Each removable shelf in a robot's food cabin rests on side ledges, and at the back on this piece. It must also stop the shelf tipping when everything stands at its front. Heights are from the shelf's underside, distances from the cabin's rear wall.
- Rear wall: 4.5 mm holes, 130 mm to each side of the middle, 14 mm below.
- Shelf: rear edge 3 mm ahead of the wall, 15 mm high, 419 mm wide.
- Two pegs under the shelf's front, 2.5 mm long, drop into the side ledges. To take the shelf out, staff lift it off the pegs and draw it forwards.
- Load: 10 kg anywhere. At the front edge it lifts the rear with 20 N.
- Food spills, daily wiping; 3,000 a year.

Ledge, wall flange and hold-down lip all run straight across, so one 6063 extrusion gives all three. It is sawn to 300 mm, drilled twice and powder coated against food and detergent.

The ledge sticks out 12 mm from the wall and so reaches 9 mm under the shelf. Even 98 N at its tip gives only 98 × 10 / 200 = 5 MPa in the 2 mm wall. The flange goes down 25 mm to take the screws, out of the way of the dishes.

Behind the shelf the wall continues upwards and ends in a lip 8 mm deep, which covers the shelf's edge by 5 mm. Its height matters most. It leaves 3.5 mm above the edge: more than the 2.5 mm pegs, so the shelf can be lifted off them and pulled out, but little enough that a front-heavy shelf only tilts slightly before it is caught.

CAD program (CadQuery, mm):

```python
"""Rear support, drawn upside down: z runs downward from the shelf's underside, y forward from the cabin's rear wall."""

import cadquery as cq

CLEAR = {3: 3.4, 4: 4.5, 5: 5.5, 6: 6.6, 8: 9}  # clearance holes, ISO 273 medium
TRAY_HEIGHT = 11
SHELF_RIM = 4
SUPPORT = (12, 25, 2)
LEDGE_HALF = 150
LEDGE_SCREW = 130
KEEPER = (8, 3.5)  # the lip over a shelf's rear edge: its reach and the lift that it allows
SIDES = (1, -1)
SUPPORT_DROP = 14  # of its screws under the shelf


def support_section(keeper=False):
    """An angle with its corner on the origin and the leg that takes the screws upward; the keeper lies on the other side of the shelf."""
    (width, height, wall), lip = SUPPORT, -TRAY_HEIGHT - SHELF_RIM - KEEPER[1]
    heel = [(0, lip - wall), (KEEPER[0], lip - wall), (KEEPER[0], lip), (wall, lip), (wall, 0)] if keeper else [(0, 0)]
    return [*heel, (width, 0), (width, wall), (wall, wall), (wall, height), (0, height)]


section = support_section(keeper=True)
length = 2 * LEDGE_HALF
screws = 2 * LEDGE_SCREW

bar = (
    cq.Workplane("YZ")
    .polyline(section)
    .close()
    .extrude(length / 2, both=True)
    .copyWorkplane(cq.Workplane("XZ"))
    .pushPoints([(side * screws / 2, SUPPORT_DROP) for side in SIDES])
    .circle(CLEAR[4] / 2)
    .cutBlind(-SUPPORT[2])
)

result = bar
```
